At each end of a motor's stator the coils of different phases lie in rings, one inside the other, and up to 560 V can stand between them. This piece insulates the outermost ring from the next. Heights count from the stack's end face. The outer ring is in place first, with its inner side at 38.5 mm radius; the next is then pressed out against it and reaches 25 mm high. Six legs of the outer phase, 60 degrees apart, cross from the slots to their ring. Where they cross they are 9.4 mm wide and reach up to 10.5 mm. The heads are laced and soaked in resin afterwards. Two per motor make 10,000 a year.

Loose sheets between the phases can slip while the next coils are pressed in, so this is a closed ring. It is 0.25 mm polyester with an outer radius of 38.5 mm and lies against the ring that is already there.

It starts 1 mm above the stack and is 26.5 mm high, so it stands 2.5 mm above the heads and lengthens the path over its edge. Six notches in the lower edge pass the legs. Each is 9.8 mm wide and 9.7 mm high, which leaves 0.2 mm beside and above the leg, and has 0.5 mm corner radii so that the film doesn't tear.

The strip is cut flat with its notches on a steel-rule die, rolled hot and welded. At 10,000 a year that needs no costly tool.

CAD program (build123d, mm):

```python
"""Outer separator. Z = 0 is its lower edge, 1 mm above the stack's end face, and Z points away from the stack."""

import math
from build123d import *

SLOTS = 18
FIRST_SLOT = 15
TOOTH_W = 4.4
NOTCH_ROUND = 0.5
FILM_T, OVERHANG = 0.25, 3  # polyester insulation; liners and wedges stand out of the stack
PHASES = "WVU"
HEAD_R, LAYER_T = 28.5, {"W": 4.75, "V": 4.75, "U": 3.5}
HEAD_SPANS = {"W": (17.5, 25), "V": (17.5, 25), "U": (OVERHANG, 13)}
STEM_SWELL = 0.2
ELBOW_H = 10.5
FAN_SPAN = (10, 15)
PROUD = 2.5
SEPARATOR_FOOT = 1
NOTCH_PLAY = 0.2
SLOT_PITCH = 360 / SLOTS
HEAD_H = HEAD_SPANS["W"][1]
POLES = 6


def slope(degrees):
    return math.tan(math.radians(degrees))


def slot_half(u, inset=0):
    """Half the slot's width at u from the axis: the teeth have parallel sides."""
    return u * slope(SLOT_PITCH / 2) - (TOOTH_W / 2 + inset) / math.cos(math.radians(SLOT_PITCH / 2))


def layer(phase):
    """The inner and outer radius of that phase's winding heads."""
    inner = HEAD_R + sum(LAYER_T[p] + FILM_T for p in PHASES[:PHASES.index(phase)])
    return inner, inner + LAYER_T[phase]


def phase_angle(phase):
    """Of that phase's first slot."""
    return FIRST_SLOT + SLOT_PITCH * PHASES.index(phase)


def leg_notch(radius, phase):
    """Where a leg of that phase passes through a separator: its angle from a slot of U, half its width, and its height over the separator's edge."""
    top = ELBOW_H if phase == "U" else FAN_SPAN[1]
    return phase_angle(phase) - phase_angle("U"), slot_half(radius, -STEM_SWELL) + NOTCH_PLAY, top + NOTCH_PLAY - SEPARATOR_FOOT


OUTER_SEPARATOR, INNER_SEPARATOR = ((layer(phase)[1], HEAD_H + PROUD - SEPARATOR_FOOT, FILM_T, [leg_notch(layer(phase)[1], p) for p in crossing])
                                    for phase, crossing in (("V", "U"), ("W", PHASES)))


def make_band(radius, high, thick, notches=()):
    with BuildPart() as band:
        add(make_ring(2 * radius, 2 * (radius + thick), high))
        for angle, half, top in notches:
            with BuildSketch(*[Plane.YZ.rotated((0, 0, angle + 360 / POLES * k)) for k in range(POLES)]):
                RectangleRounded(2 * half, 2 * top, NOTCH_ROUND)
            extrude(amount=radius + 1, mode=Mode.SUBTRACT)
    return band.part


def make_ring(bore, outer, length):
    with BuildPart() as ring:
        with BuildSketch():
            Circle(outer / 2)
            if bore:
                Circle(bore / 2, mode=Mode.SUBTRACT)
        extrude(amount=length)
    return ring.part


result = make_band(*OUTER_SEPARATOR)
```
